Helpers walk behind a man in a leg exoskeleton and need a fixed place on each side of the frame to hook two fingers or a strap when he stumbles. Please design that handhold.

It bolts to the outer face of a 16 mm aluminium plate. The plate has two round seats, 11 mm in diameter and 4 mm deep, 56 mm apart, each with a 7 mm through hole. M6 × 20 screws come from the far side and reach 8 mm past the seat's floor. Allow for a pull of 400 N in any direction at the outermost point. It is used indoors and handled daily. We need two a year.

Two seats and a pull in any direction suggest a plain half hoop. It is bent from 10 mm mild steel rod, which forms cold on a simple former and needs no weld.

The centreline radius is 28 mm, so the legs land 56 mm apart. Straight legs of 18 mm leave 37 mm between plate and crown, and 46 mm between the legs: room for two fingers or a strap, not a whole hand.

The worst pull is square to the hoop. Each leg takes 200 N at 46 mm above its seat's floor, 9.2 N m. The rod is hollow there because of its M6 thread, and sees 9,200 / 85 = 108 MPa from the pull. Clamping the screw to 5 kN adds about 100, still under the yield of 235.

The ends are tapped 12 mm deep for the screws' 8 mm. A 10 mm rod in 11 mm seats leaves room for the scatter of a bent span. Black paint keeps off rust.

The model, in FreeCAD:

```python
"""Grab loop."""

import FreeCAD as App
import Part
from FreeCAD import Vector

LOOP_D = 10
LOOP_R = 28
LOOP_LEG = 18
LOOP_TAP = 12


def make_grab_loop():
    """A handhold for the helpers; z = 0 is its ends."""
    spots = [Vector(0, LOOP_R, 0), Vector(0, -LOOP_R, 0)]

    profile = Part.Face(Part.Wire(Part.makeCircle(LOOP_D / 2, Vector(0, LOOP_R, LOOP_LEG))))
    bend = profile.revolve(Vector(0, 0, LOOP_LEG), Vector(1, 0, 0), 180)
    legs = [Part.makeCylinder(LOOP_D / 2, LOOP_LEG, p) for p in spots]
    loop = bend.multiFuse(legs).removeSplitter()

    holes = [Part.makeCylinder(6 / 2, LOOP_TAP, p) for p in spots]
    return loop.cut(holes)


result = make_grab_loop()
Part.show(result)
```
